Draw the seal for the upright edges of a cabinet door, which keeps dry nitrogen in at about 12 Pa of overpressure. There is one along the hinge edge and one along the latch edge, so we need 4,800 a year.

The door is 502 mm high. Each upright edge has a flat steel lip 18 mm wide, measured from the door's outer edge. Shut, the lip stands 8 mm off a flat steel frame, which lies opposite it for at least 21 mm in from that edge. The seals along top and bottom lie 2 to 16 mm inside the door's edges, and the four must form a closed ring.

A latch draws the door in over the last few millimetres, and its handle may need no more than 50 N. The seal is wiped with isopropanol and has to be replaceable.

Low closing force decides the section. Solid sponge 14 mm wide, with a modulus of about 0.6 MPa, would need 0.6 x 3 / 11 x 14 = 2.3 N per mm, or 1.1 kN along this one edge. Latch and hinges would have to hold that. I make it a hollow D with a 1.5 mm wall, which buckles instead of being crushed.

The hollow needs vents. Without them it is shut once the mitres are glued, and the squeeze takes about a sixth of its volume. That would raise the air in it by some 20 kPa, which over a contact about 10 mm wide adds 0.2 N per mm, or 100 N along this edge. So each length has three 2 mm holes, 150 mm apart and 3.5 mm above the base, through the flank toward the door's edge only. The other flank still holds the nitrogen. The four hollows meet at the mitres, so these holes vent the top and bottom seals too, as long as the glue stays on the walls and doesn't plug the corners.

It is 11 mm high, so the 8 mm gap squeezes it by 3 mm, or 27%. Its flat base is 14 mm wide, to match the top and bottom seals. Set 2 mm in from the door's edge, it stays on the 18 mm lip. The two upper corners are rounded to 6 mm.

The material is closed-cell EPDM sponge, which stands isopropanol. An even section suits extrusion. Each length is cut to 498 mm on its outer side with 45 degree mitres, so that the ring closes at the corners.

The part in FreeCAD (millimetres):

```python
"""Side gasket, drawn lying along X and centred on it: base on z = 0, longer side, which goes toward the door's edge, at -Y."""

import math

import FreeCAD as App
import Part
from FreeCAD import Vector

DOOR_H = 502
GASKET_W, GASKET_H, GASKET_IN = 14, 11, 2
VENT_D, VENT_PITCH, VENT_Z = 2, 150, 3.5


def d_face(half_width, bottom, top, radius):
    """Rectangle in the YZ plane with its two top corners rounded."""
    y = half_width - radius
    z = top - radius
    d = radius * math.sqrt(0.5)
    edges = [
        Part.LineSegment(Vector(0, -half_width, bottom), Vector(0, half_width, bottom)),
        Part.LineSegment(Vector(0, half_width, bottom), Vector(0, half_width, z)),
        Part.Arc(Vector(0, half_width, z), Vector(0, y + d, z + d), Vector(0, y, top)),
        Part.LineSegment(Vector(0, y, top), Vector(0, -y, top)),
        Part.Arc(Vector(0, -y, top), Vector(0, -y - d, z + d), Vector(0, -half_width, z)),
        Part.LineSegment(Vector(0, -half_width, z), Vector(0, -half_width, bottom)),
    ]
    return Part.Face(Part.Wire([e.toShape() for e in edges]))


def gasket_section():
    # hollow D
    wall = 1.5
    outer = d_face(GASKET_W / 2, 0, GASKET_H, 6)
    inner = d_face(GASKET_W / 2 - wall, wall, GASKET_H - wall, 6 - wall)
    return outer.cut(inner).Faces[0]


side_length = DOOR_H

length = side_length - 2 * GASKET_IN
section = gasket_section().translated(Vector(-length / 2, 0, 0))
strip = section.extrude(Vector(length, 0, 0))

# vents, through the flank toward the door's edge only
for k in (-1, 0, 1):
    start = Vector(k * VENT_PITCH, -GASKET_W / 2 - 1, VENT_Z)
    strip = strip.cut(Part.makeCylinder(VENT_D / 2, GASKET_W / 2, start, Vector(0, 1, 0)))

# mitres
x, y, z = length / 2, GASKET_W / 2, -GASKET_H
trapezoid = Part.makePolygon([
    Vector(-x, -y, z),
    Vector(x, -y, z),
    Vector(x - GASKET_W, y, z),
    Vector(-x + GASKET_W, y, z),
    Vector(-x, -y, z),
])
mitres = Part.Face(trapezoid).extrude(Vector(0, 0, 3 * GASKET_H))

result = strip.common(mitres).removeSplitter()
Part.show(result)
```
